- Inside a vacuum interrupter, metal vapour from the arc must not reach the ceramic wall. This part catches it, at floating potential.
- Datum: the ceramic ledge that carries it, z = 0, up towards the moving end.
- Contacts: 46 mm across, meeting at z = -12.5 and opening 8 mm upward. The fixed coil behind them, also 46 mm, reaches down to z = -33.5.
- Above: a bellows 43.5 mm across, with a 49 mm cup round its foot that moves with the contact.
- Live end shields stand at z = -51.5 and z = +55.5.
- Keep at least 4.5 mm from all live metal; 95 kV impulse across the bottle.
- Held by a copper collar, bore 63.2 mm, from z = +0.5 to -4.5, with a 1.5 mm mouth radius on top. The collar is on before the part gets its final shape.
- Ceramic: bore 70 mm, narrowing to 64.8 at the ledge. The part goes in from above.
- 20,000 a year, brazed in vacuum.

A plain cylinder round the arc does the job, so I cut it from stainless tube, 63 mm outside with 0.8 mm wall, which saves a deep draw.

It is 86 mm long and runs from about 28 mm below the contact plane to well up the bellows, which hides the ceramic from the gap. Both rims curl inward, 4 mm across, through 260°. That turns the cut edge out of the field and leaves the curl open, so no air is trapped. The upper curl comes nearest to live metal, 5.8 mm from the bellows; the lower one stays 7.0 mm from the coil.

Beads hold the tube in its collar. The upper one, about 67 mm across, rests in the collar's mouth. The lower one is only about 64.2 mm across, so it still drops through the 64.8 mm ledge. Beads and curls are rolled with the collar already on, and then the joint is brazed.

The part in build123d (millimetres):

```python
"""Vapour shield."""

from math import radians, tan
from build123d import *

HOT_PLAY = 0.6  # off each metal diameter that fits in the ceramic; it closes at brazing heat
LEDGE_BORE = 64.8
LEDGE_AT = 58
SEAL_T = 1
CAP_H = 7
PAD_H = 5
THIN_T = 0.5  # sheet of end shields and shield flange
SHIELD_D, SHIELD_L, SHIELD_T, SHIELD_CURL = 63, 86, 0.8, 2
BEAD_H, BEAD_R, LOCK_H, LOCK_W = 2.5, 1.6, 0.8, 3.2  # beads rolled above and below the flange's collar
CURL = 260  # degrees; turns a rim's cut edge out of the field and stays open to vent
FLANGE_H, FLANGE_R = 5, 1
FLANGE_BORE = LEDGE_BORE - HOT_PLAY - 2 * THIN_T  # leaves a braze gap round the shield
TUBE_Z = PAD_H + CAP_H + SEAL_T
LEDGE_Z = TUBE_Z + LEDGE_AT
BEAD_SEAT = (FLANGE_R + THIN_T + SHIELD_T / 2) * tan(radians(45 / 2)) - (FLANGE_BORE - SHIELD_D) / 2
SHIELD_Z = LEDGE_Z - FLANGE_R + BEAD_SEAT + BEAD_H  # the bead lies in the flange's mouth


def shell(line, t):
    """A round piece of sheet, from the middle line of its section."""
    section = line.offset_2d(t / 2)
    with BuildPart() as p:
        with BuildSketch(Plane.XZ):
            make_face(section.edges())
        revolve()
    return p.part


wall, curl, end = (SHIELD_D - SHIELD_T) / 2, SHIELD_CURL - SHIELD_T / 2, SHIELD_L / 2 - SHIELD_CURL
lock = LEDGE_Z + THIN_T - FLANGE_H - SHIELD_Z
with BuildLine() as line:  # the bead that carries it is at z = 0
    CenterArc((wall - curl, -end), curl, -CURL, CURL)
    FilletPolyline((wall, -end), (wall, lock - LOCK_W), (wall + LOCK_H, lock - LOCK_W / 2), (wall, lock),
                   (wall, -BEAD_H), (wall + BEAD_H, 0), (wall, BEAD_H), (wall, end), radius=BEAD_R)
    CenterArc((wall - curl, end), curl, 0, CURL)

result = shell(line.wire(), SHIELD_T)
```
